Needed: 10,000 rods a year for an air cylinder with a 150 mm stroke. From the outer tip, the customer's M16 x 1.5 thread takes 32 mm and ends at a shoulder, beside which a spanner must be able to hold the rod. Behind this the rod runs in a bush and a lip seal for 20 mm f7. At 252 mm a stack begins, 8 mm thick with a 12 mm bore: a cushion sleeve and a piston, with an 11.5 x 1.5 mm O-ring in the piston's front face that slides on over the inner end. A nut with M12 x 1.25 thread, 14 mm deep and relieved for the first 2.2 mm, clamps the stack at 30 N m. Air pulls with up to 1.6 kN, in dusty halls, for 5 million cycles.

Dust and a running seal call for a hard surface that doesn't rust: 420 stainless steel, turned at both ends, ground and hard-chromed. It is 274 mm long.

Thread and shoulder in front are joined by a 13.8 mm relief, where 1.6 kN gives only 11 MPa. A 19 mm neck with flats 17 mm apart takes the spanner.

The stack sits on an 11.96 mm pilot against a shoulder at 252 mm. Tightening sets the rear end's size, not the air: 30 / (0.2 × 0.012) = 12.5 kN, over the 10.2 mm thread relief, is 153 MPa.

The O-ring would be cut by a square edge. The pilot therefore ends in a cone of 20° a side, 1.2 mm long, that starts at 11.1 mm, under the ring's own 11.5 mm bore, and is rounded where it meets the pilot. The nut's relief clears this cone. Before the cone the ring must pass the thread, whose 12 mm crests would cut it too, so it goes on greased, over a thimble that covers the thread.

CAD program (build123d, mm):

```python
"""Piston rod."""

from math import radians, tan
from build123d import *

STROKE = 150
ROD_STICKOUT = 37  # WH, rod pulled in
ROD_THREAD = 16
ROD_THREAD_LEN = 32
CAP_LEN = 29.5
SPIGOT_LEN = 6
SPIGOT_END = CAP_LEN + SPIGOT_LEN
BUMPER_PROUD = 1.5
PISTON_X = SPIGOT_END + BUMPER_PROUD
PISTON_WEB = 4
PISTON_BORE = 12
RING_LEAD_ANGLE = 20
RING_LEAD_SLOPE = tan(radians(RING_LEAD_ANGLE))
SLEEVE_WEB = 4
TIP_X = -(ROD_STICKOUT + STROKE + ROD_THREAD_LEN)
ROD_D = 19.93  # 20 f7 once chromed
RELIEF_D, RELIEF_LEN, RELIEF_RUN_IN = 13.8, 3, 1.8
NECK_D, NECK_LEN, NECK_TAPER = 19, 10, 2
FLATS, FLATS_LEN = 17, 9
ROD_SHOULDER = PISTON_X - SLEEVE_WEB - TIP_X
PILOT_D, PILOT_LEN = PISTON_BORE - 0.04, SLEEVE_WEB + PISTON_WEB
PILOT_LEAD, PILOT_ROUND = 1.2, 1  # the O-ring's lead-in, which starts under the ring's bore, and the radius at its top
PILOT_END, PILOT_LEAD_D = ROD_SHOULDER + PILOT_LEN, PILOT_D - 2 * PILOT_LEAD * RING_LEAD_SLOPE
TAIL_RELIEF_AT = PILOT_END + PILOT_LEAD
TAIL_THREAD = 12
TAIL_RELIEF_D = 10.2
TAIL_RELIEF_LEN = 2
TAIL_LEN = 22
ROD_LEN = ROD_SHOULDER + TAIL_LEN
ROD_FRONT = [(ROD_THREAD / 2 - 1.1, 0), (ROD_THREAD / 2, 1.1), (ROD_THREAD / 2, ROD_THREAD_LEN), (NECK_D / 2 - 0.6, ROD_THREAD_LEN), (NECK_D / 2, ROD_THREAD_LEN + 0.6),
             (NECK_D / 2, ROD_THREAD_LEN + NECK_LEN), (ROD_D / 2, ROD_THREAD_LEN + NECK_LEN + NECK_TAPER)]
ROD_RELIEF = [(ROD_THREAD / 2, ROD_THREAD_LEN - RELIEF_LEN - RELIEF_RUN_IN), (RELIEF_D / 2, ROD_THREAD_LEN - RELIEF_LEN), (RELIEF_D / 2, ROD_THREAD_LEN), (ROD_THREAD / 2, ROD_THREAD_LEN)]
ROD_TAIL = [(TAIL_THREAD / 2 - 1, ROD_LEN), (TAIL_THREAD / 2, ROD_LEN - 1), (TAIL_THREAD / 2, TAIL_RELIEF_AT), (PILOT_LEAD_D / 2, TAIL_RELIEF_AT), (PILOT_D / 2, PILOT_END, PILOT_ROUND),
            (PILOT_D / 2, ROD_SHOULDER), (ROD_D / 2 - 0.5, ROD_SHOULDER), (ROD_D / 2, ROD_SHOULDER - 0.5)]


def section(points):
    """A half section in the XZ plane, to be revolved about Z."""
    with BuildSketch(Plane.XZ) as half:
        Polygon(*[p[:2] for p in points], align=None)
        for r, z, corner in (p for p in points if len(p) == 3):
            fillet(half.vertices().sort_by_distance((r, z, 0))[0], corner)
    return half.sketch


def groove(d, start, end, to_d):
    """The section of a square groove from the diameter to_d down to its floor, d."""
    return section([(d / 2, start), (to_d / 2, start), (to_d / 2, end), (d / 2, end)])


with BuildPart() as rod:
    revolve(section([(0, 0), *ROD_FRONT, *reversed(ROD_TAIL), (0, ROD_LEN)]), Axis.Z)
    revolve(section(ROD_RELIEF), Axis.Z, mode=Mode.SUBTRACT)
    revolve(groove(TAIL_RELIEF_D, TAIL_RELIEF_AT, TAIL_RELIEF_AT + TAIL_RELIEF_LEN, ROD_D), Axis.Z, mode=Mode.SUBTRACT)
    with BuildSketch(Plane.XY.offset(ROD_THREAD_LEN)), GridLocations(FLATS + NECK_D, 0, 2, 1):
        Rectangle(NECK_D, NECK_D)
    extrude(amount=FLATS_LEN, mode=Mode.SUBTRACT)

result = rod.part
```
